Inside a robot's wrist, a small shaft carries the drive from a belt pulley to a mitre gear. All places below are measured along it from the point where the two mitre gears' axes cross.

- Mitre gear, 8 mm bore: from 9.3 to 22 mm, M3 set screw at 18.5 mm. It is shimmed when the mesh is set.
- Two ball bearings 8 × 19 × 6 mm: from 22.5 and from 52 mm.
- Lip seal for an 8 mm shaft: from 46.5 to 51.5 mm, with grease on the gear's side.
- Pulley, 8 mm bore: from 67.5 to 77.5 mm, M3 set screw at 72.5 mm.
- The cover leaves room up to 80 mm.

The shaft runs at up to 5,200 rpm with 0.6 N·m, and the belt pulls sideways with 150 N. 400 are needed a year.

Everything on this shaft has an 8 mm bore, so I make it one plain diameter from end to end, 69 mm long. It can then be ground centreless in one pass, and the gear and its shims slide to where the mesh is right.

The belt's pull acts 17.5 mm beyond the middle of the outer bearing: 150 × 17.5 / 50.3 mm³ = 52 MPa of bending. C45 carries that easily.

Wear under the seal is the harder case. The surface passes the lip at π × 8 mm × 5,200 / 60 = 2.2 m/s, so that track is induction hardened before grinding. The rest stays soft.

Two flats, 0.5 mm deep and 6.5 mm long, take the set screws of gear and pulley. They keep the screws' burrs below the diameter, so the parts come off again. The ends have 0.5 mm chamfers.

The part in build123d (millimetres):

```python
"""Bevel shaft."""

import math
from collections import namedtuple
from build123d import *

LEAD_IN = 0.5
WAYS = {"+X": (1, 0, 0), "-X": (-1, 0, 0), "+Y": (0, 1, 0), "-Y": (0, -1, 0), "+Z": (0, 0, 1), "-Z": (0, 0, -1)}
Servo = namedtuple("Servo", "frame pilot pilot_h pcd screw flange stator brake encoder shaft shaft_length rotor key plugs")
SERVO_40 = Servo(40, 30, 2.5, 46, 4, 10, 58, 24, 18, 8, 25, 20, 0, ())  # with flying leads
BELT_Y = 72.5
SHAFT_BEARING = (8, 19, 6)
BEVEL_SHAFT_Y = (9, 78)


def face(way, level, u=0, v=0):
    """The plane that looks along way, at level on that axis and at u, v on the other two."""
    origin = [u, v]
    origin.insert("XYZ".index(way[1]), level)
    return Plane(origin=origin, x_dir=(0, 1, 0) if way[1] == "X" else (1, 0, 0), z_dir=WAYS[way])


def outline(points, radii=0, plane=Plane.XY):
    """A polygon, with one corner radius or with one for each corner that names it as a third number."""
    with BuildSketch(plane) as sketch:
        Polygon(*[p[:2] for p in points], align=None)
        for p in points:
            if r := p[2] if len(p) > 2 else radii:
                fillet(sketch.vertices().sort_by_distance((p[0], p[1], 0))[0], r)
    return sketch.sketch


def oblong(u0, u1, v0, v1, r=0):
    return [(u0, v0, r), (u1, v0, r), (u1, v1, r), (u0, v1, r)]


def turned(profile, plane=Plane.XY, mode=Mode.ADD):
    """Revolves (radius, height) points about the plane's normal."""
    half = outline(profile, plane=Plane(plane.origin, x_dir=plane.x_dir, z_dir=-plane.y_dir))
    return revolve(half, Axis(plane.origin, plane.z_dir), mode=mode)


def prism(points, low, high, way="+Z", taper=0, mode=Mode.ADD, radii=0):
    """Extrudes an outline, given on the two other axes, from low to high on the axis of way; it narrows toward high."""
    plane = face({"X": "+X", "Y": "-Y", "Z": "+Z"}[way[1]], low)
    toward = Vector(WAYS["+" + way[1]]) * math.copysign(1, high - low)
    shape = outline(points, radii, plane)
    if not taper:
        return extrude(shape, abs(high - low), dir=toward, mode=mode)
    narrow = inset([(*p[:2], p[2] if len(p) > 2 else radii) for p in points], abs(high - low) * math.tan(math.radians(taper)))
    return loft([shape, outline(narrow, plane=plane).moved(Location(toward * abs(high - low)))], ruled=True, mode=mode)


def inset(points, by):
    """The outline drawn in all round; corner radii stay."""
    turn = math.copysign(1, sum(a[0] * b[1] - a[1] * b[0] for a, b in zip(points, points[1:] + points[:1])))
    drawn = []
    for before, p, after in zip(points[-1:] + points[:-1], points, points[1:] + points[:1]):
        a, b = [Vector(q[1] - r[1], r[0] - q[0]).normalized() * turn for q, r in ((before, p), (p, after))]
        shift = (a + b) * (by / (1 + a.dot(b)))
        drawn.append((p[0] + shift.X, p[1] + shift.Y, *p[2:]))
    return drawn


def broken(profile, by=LEAD_IN):
    """The profile with a chamfer at each corner that is marked "c"."""
    out = []
    for before, p, after in zip(profile[-1:] + profile[:-1], profile, profile[1:] + profile[:1]):
        out += [tuple(Vector(p[:2]) + (Vector(q[:2]) - Vector(p[:2])).normalized() * by)[:2] for q in (before, after)] if p[2:] == ("c",) else [p[:2]]
    return out


def sleeve(outside, inside):
    """The closed profile of a piece from (diameter, up to) steps, outside and inside; both lists start with the lower end. A third number is the diameter at which a cone begins."""
    def side(steps, sign):
        low, points = steps[0], []
        for k, (d, high, *cone) in enumerate(steps[1:], 1):
            before, after = [steps[i][0] if 0 < i < len(steps) else -sign * math.inf for i in (k - 1, k + 1)]
            if cone:
                points += [(cone[0] / 2, low), (d / 2, high)]
            else:
                after = steps[k + 1][2] if steps[k + 1:] and steps[k + 1][2:] else after
                points += [(d / 2, z, "c") if d and sign * (d - other) > 2 else (d / 2, z) for z, other in ((low, before), (high, after))]
            low = high
        return list(dict.fromkeys(points))
    return broken(side(outside, 1) + side(inside, -1)[::-1])


FLAT_R = SERVO_40.shaft / 2 - 0.5
MITRE_SCREW = 18.5
BEVEL_SHAFT_STEPS = ([BEVEL_SHAFT_Y[0], (SHAFT_BEARING[0], BEVEL_SHAFT_Y[1])], [BEVEL_SHAFT_Y[0], (0, BEVEL_SHAFT_Y[1])])
BEVEL_SHAFT_FLATS = [(z - 3.25, z + 3.25) for z in (MITRE_SCREW - 0.5, BELT_Y)]

with BuildPart() as shaft:
    turned(sleeve(*BEVEL_SHAFT_STEPS))
    for low, high in BEVEL_SHAFT_FLATS:
        prism(oblong(FLAT_R, 6, -6, 6), low, high, mode=Mode.SUBTRACT)

result = shaft.part
```
